A push cart carrying a welding robot rolls on two rear wheels, and this part joins them to the frame. Measured from the cart's middle, two steel lugs, each 6 mm thick with a Ø25.3 hole, are centred at ±262 mm and must hold it fast. The wheels turn freely on it: bore 20 mm, hub 56 mm wide, centred at ±340 mm. Tipped back over a door sill, the cart puts 1,000 N on each wheel, doubled for shock. Nothing may stand out beyond 425 mm from the middle. The floor is a dusty workshop, and 300 are needed a year.

The wheels turn and the axle stands still, so it is one bar welded into both lugs. Mild steel S235 welds well, and Ø25 bright bar enters the lugs' holes without turning.

The highest nominal bending stress is at a lug's outer face, 75 mm inside the wheel's centre: 2,000 × 75 / 1,534 = 98 MPa, against a yield of 225 at this diameter.

Each end is turned to a Ø19.88 journal for the 20 mm bore. It is 56.4 mm long, so the hub keeps 0.4 mm of end play. Beyond it comes an M16 thread. A washer stops on the journal's end, so tightening a nut cannot clamp the hub. A relief, Ø13 and 3 mm wide, lets the threading tool run out. The bar is 792 mm long, ending 396 mm from the middle.

The model, in build123d:

```python
"""Axle."""

from build123d import *

WHEEL_HUB = 56
WHEEL_X = 340
AXLE_D = 20
AXLE_BAR = 25
AXLE_THREAD = 16


def broken(points):
    """The corners of a profile; a third number chamfers that corner."""
    out = []
    for before, p, after in zip([points[-1], *points], points, [*points[1:], points[0]]):
        here = Vector(p[0], p[1])
        ends = [here + (Vector(q[0], q[1]) - here).normalized() * p[2] for q in (before, after)] if len(p) > 2 else [here]
        out += [(v.X, v.Y) for v in ends]
    return out


def outline(points, plane=Plane.XY, radius=0):
    with BuildSketch() as sketch:
        add(Face(Wire.make_polygon(broken(points))))
        if radius:
            fillet(sketch.vertices(), radius)
    face = sketch.sketch.face()
    return plane * (face if face.normal_at().Z > 0 else -face)


def half(points):
    """A half section (radius, z), to revolve about Z."""
    return outline(points, Plane.XZ)


AXLE_SHOULDER, AXLE_NUT_AT = WHEEL_X - WHEEL_HUB / 2 - 0.2, WHEEL_X + WHEEL_HUB / 2 + 0.2
AXLE_END = AXLE_NUT_AT + 28
AXLE_RELIEF = (13, 3)  # diameter and width


def axle_profile():
    r, relief, start = AXLE_D / 2 - 0.06, AXLE_RELIEF[0] / 2, AXLE_NUT_AT + AXLE_RELIEF[1]
    end = [(AXLE_BAR / 2, AXLE_SHOULDER), (r, AXLE_SHOULDER), (r, AXLE_NUT_AT, 0.4), (relief, AXLE_NUT_AT), (relief, start), (AXLE_THREAD / 2, start),
           (AXLE_THREAD / 2, AXLE_END, 1.5), (0, AXLE_END)]
    return end + [(x, -z, *more) for x, z, *more in reversed(end)]


with BuildPart() as part:
    revolve(half(axle_profile()), Axis.Z)

result = part.part
```
